The robot's emergency stop button has to sit on the torso's right wall, but the battery is in the way: its side lies 17 mm behind the wall's outer face. The button reaches 19.5 mm behind its panel, and its lead needs room as well. Please design what holds it.

The wall is 3 mm thick there and has a 16 mm hole for the lead. Two M3 screws come outward through it, 18 mm to each side of that hole.

The button has an M16 × 1 barrel for a standard 16 mm panel hole with a keyway, 1.7 wide and 17.9 across. It takes a panel about 3 mm thick, and its ring nut is 20 across. The mushroom head is 30 across and stands 17 mm above the panel. When the right arm hangs straight down, its elbow is beside the button, 278 mm below the shoulder, and the elbow's inner end is 33 mm from the wall's outer face. People hit it with the flat of the hand, so allow 300 N. It lives outdoors in dry weather. Quantity: 20 a year.

Since the button cannot go into the wall, it stands outside on a round box, 44 mm across and 26 high. With a 3 mm panel on top, the barrel ends 3.5 mm above the wall, and the lead goes on through the wall's hole.

At 20 a year the box is printed in PA12, which also keeps the contacts away from metal.

The inside is 28 mm across, so there are 4 mm around the ring nut for a tool. The button goes in from outside and its nut from the open underside, before the box goes on the robot. The panel hole is 16.3 mm, with the keyway that stops the button from turning.

The side wall is 8 mm thick because it holds two threaded inserts in 4 mm holes, with 2 mm of nylon on each side. A blow of 300 N shears the panel where it meets the side wall with 300 / (π × 28 × 3) = 1.1 MPa. The top edge has a 2 mm chamfer.

The head ends 26 + 17 = 43 mm from the wall, so an arm that hangs straight down runs 10 mm into it. That stops the robot and can make it fall. The elbow would also keep people's hands from the button. The designer of the arm's control is therefore asked for a limit, to be in place before the robot first runs, that keeps the hanging arm at least 15° out from the body: this moves the elbow out by 278 × sin 15° = 72 mm and leaves 33 + 72 − 43 = 62 mm to the head, enough for a flat hand about 30 mm thick. When the robot runs, its arms are 16° out or more, so the limit does not hinder them. A box lower than 33 − 17 = 16 mm would clear the arm without the limit, but would not let a hand in, so the box keeps its 26 mm.

The limit works only while the drives are on. They have no brakes, so when they are off the arm can fall against the head and latch it. Before each start the arm must be swung out and the button released.

The part in FreeCAD (millimetres):

```python
"""Stop box."""

import FreeCAD as App
import Part
from FreeCAD import Vector

STOP_BOX = (44, 26)
STOP_SCREWS = 36
STOP_BARREL = 16
STOP_KEY = (1.7, 17.9)

(d, height), hole = STOP_BOX, STOP_BARREL / 2 + 0.15

part = Part.makeCylinder(d / 2, height)
part = part.makeChamfer(2, [e for e in part.Edges if e.CenterOfMass.z > height - 0.01])

cavity = Part.makeCylinder(14, height - 3)
bore = Part.makeCylinder(hole, height)
key = Part.makeBox(STOP_KEY[1] - hole, STOP_KEY[0], 3, Vector(0, -STOP_KEY[0] / 2, height - 3))
part = part.cut(cavity).cut(bore).cut(key)

for x in (STOP_SCREWS / 2, -STOP_SCREWS / 2):
    part = part.cut(Part.makeCylinder(4 / 2, 6, Vector(x, 0, 0)))

result = part.removeSplitter()
Part.show(result)
```
